Design the clockwise propeller, seen from above, for a toy quadcopter. It must lift 46 g at 6,200 rpm with about 4.2 mN m, and 30 g at 5,000 rpm. Beginners will fly it into furniture, and now and then into fingers.

It sits on a nylon adapter whose top is z = 0. The adapter is 4.4 mm round, widening slightly downward, with two flats 3.4 mm apart over its top 4.4 mm. A 1.7 mm screw, 5 mm long with a 3.2 mm head, enters the adapter from above. The motor's hood rises to z −5.6 within 19 mm of the axis. A guard's rim stands round the blades at a radius of 79.7 mm. The buyer changes the propeller with a screwdriver. Two go on each craft, 200,000 a year.

Polypropylene bends in a crash where a stiffer plastic would snap, and it moulds in one shot. Two blades of 65 mm radius leave nearly 15 mm to the guard.

The chord is widest, about 20 mm, at a third of the radius and falls to 9 mm near the tip. The blade angle falls from 19 degrees there to 10 at the tip, where the air comes in faster. Blades are about 1 mm thick in the middle, with blunt 0.75 mm edges that fill in the mould and are kinder to fingers. At 6,200 rpm each blade pulls outward with about 10 N, or 0.7 MPa over 15 mm² near the root, so strength in flight isn't the limit.

The hub reaches 7.5 mm down over the adapter, which keeps the blades from rocking. Flats 3.5 mm apart carry the torque. The screw clamps a 1 mm web, and its head lies sunk in a 3.6 mm well. The craft's other two rotors carry the mirror image of this propeller on the same adapter, and without a mark the two are easily mixed up. Swapped, it would push its corner down and tip the craft over at take-off. So each blade has a raised A on top near the hub, 3 mm high and 0.2 mm proud. The designer of the other hand is asked for a B of the same size in the same place, and the manual is to show the rotors: A at front left and rear right, B on the other two. The lift is to be tested.

The part in CadQuery (millimetres):

```python
"""Propeller CW."""

import math
import cadquery as cq

RIB_DRAFT = 0.6
CLEAR_D = 2.1
WELL_D = 3.6
ADAPTER_D, ADAPTER_FLATS, ADAPTER_TOP, FLATS_Z = 4.4, 3.4, 54.8, 50.4
BLADE = [
    (0, 5.8, -5.8, 0, 1.6),
    (7, 5.8, -7, 13, 1.4),
    (14, 5.9, -11.8, 18, 1.1),
    (21, 5.9, -14.4, 19, 1),
    (29, 5.8, -13.4, 18, 1),
    (38, 5.6, -11.2, 16, 1),
    (47, 5.3, -8.8, 13, 0.95),
    (55, 4.9, -6.6, 11, 0.9),
    (61, 4, -5, 10, 0.9),
    (65, 0.6, -3.4, 10, 0.85),
]
BLADE_Z, BLADE_EDGE, CAMBER = 0.6, 0.75, 0.05
HUB_D, HUB_DOWN, HUB_UP, HUB_WEB = 6.6, 7.5, 3.1, 1
LETTER_AT, LETTER_RISE = 9, 0.2


def tan(degrees):
    return math.tan(math.radians(degrees))


def rod(d, z0, z1):
    """A plain round between two heights."""
    return cq.Workplane("XY", origin=(0, 0, z0)).circle(d / 2).extrude(z1 - z0)


def pillar(d, root, tip, draft=RIB_DRAFT):
    """A boss or core pin: d at its tip, with draft toward its root."""
    height = abs(tip - root)
    cone = cq.Solid.makeCone(
        d / 2 + height * tan(draft),
        d / 2,
        height,
        cq.Vector(0, 0, root),
        cq.Vector(0, 0, 1 if tip > root else -1),
    )
    return cq.Workplane(obj=cone)


def blade_stations():
    """Both blades from tip to tip: x, the edges' y, the slope across, the thickness."""
    rows = [(r, trail, lead, tan(angle), t) for r, lead, trail, angle, t in BLADE]
    return [(-r, -lead, -trail, -slope, t) for r, trail, lead, slope, t in rows[:0:-1]] + rows


def camber_line(y0, y1, slope, y):
    """The height of a blade's mean line."""
    return BLADE_Z + slope * y + 4 * CAMBER * (y - y0) * (y1 - y) / (y1 - y0)


def make_propeller_ccw():
    sections = []
    for x, y0, y1, slope, t in blade_stations():
        upper, lower = [
            [
                cq.Vector(x, y, camber_line(y0, y1, slope, y) + side * h / 2)
                for y, h in ((y0, BLADE_EDGE), ((y0 + y1) / 2, t), (y1, BLADE_EDGE))
            ]
            for side in (1, -1)
        ]
        edges = [
            cq.Edge.makeSpline(upper),
            cq.Edge.makeLine(upper[2], lower[2]),
            cq.Edge.makeSpline(lower[::-1]),
            cq.Edge.makeLine(lower[0], upper[0]),
        ]
        sections.append(cq.Wire.assembleEdges(edges))
    blades = cq.Workplane(obj=cq.Solid.makeLoft(sections))

    flats = (
        cq.Workplane("XY")
        .rarray(1, ADAPTER_FLATS + 1.1, 1, 2)
        .rect(HUB_D, 1)
        .extrude(FLATS_Z - ADAPTER_TOP + 0.4)
    )
    socket = pillar(ADAPTER_D + 0.15, -HUB_DOWN, 0).cut(flats)

    return (
        pillar(HUB_D, HUB_WEB, -HUB_DOWN)
        .union(pillar(HUB_D + 0.15, HUB_WEB, HUB_UP))
        .faces(">Z")
        .edges()
        .fillet(0.4)
        .union(blades)
        .cut(socket)
        .cut(rod(CLEAR_D, 0, HUB_WEB))
        .cut(rod(WELL_D, HUB_WEB, HUB_UP))
    )


propeller = make_propeller_ccw().mirror("XZ")

# An A on each blade marks the hand. Its top is the blade's own surface, moved up
letter = (
    cq.Workplane("XY", origin=(LETTER_AT, 0, 0))
    .polyline([(-1.4, -1.5), (-0.8, -1.5), (0, 0.8), (0.8, -1.5), (1.4, -1.5), (0.35, 1.5), (-0.35, 1.5)])
    .close()
    .extrude(HUB_UP)
    .union(cq.Workplane("XY", origin=(LETTER_AT, -0.45, 0)).rect(1.3, 0.5).extrude(HUB_UP))
)
letters = letter.union(letter.rotate((0, 0, 0), (0, 0, 1), 180)).intersect(
    propeller.translate((0, 0, LETTER_RISE))
)

result = propeller.union(letters)
```
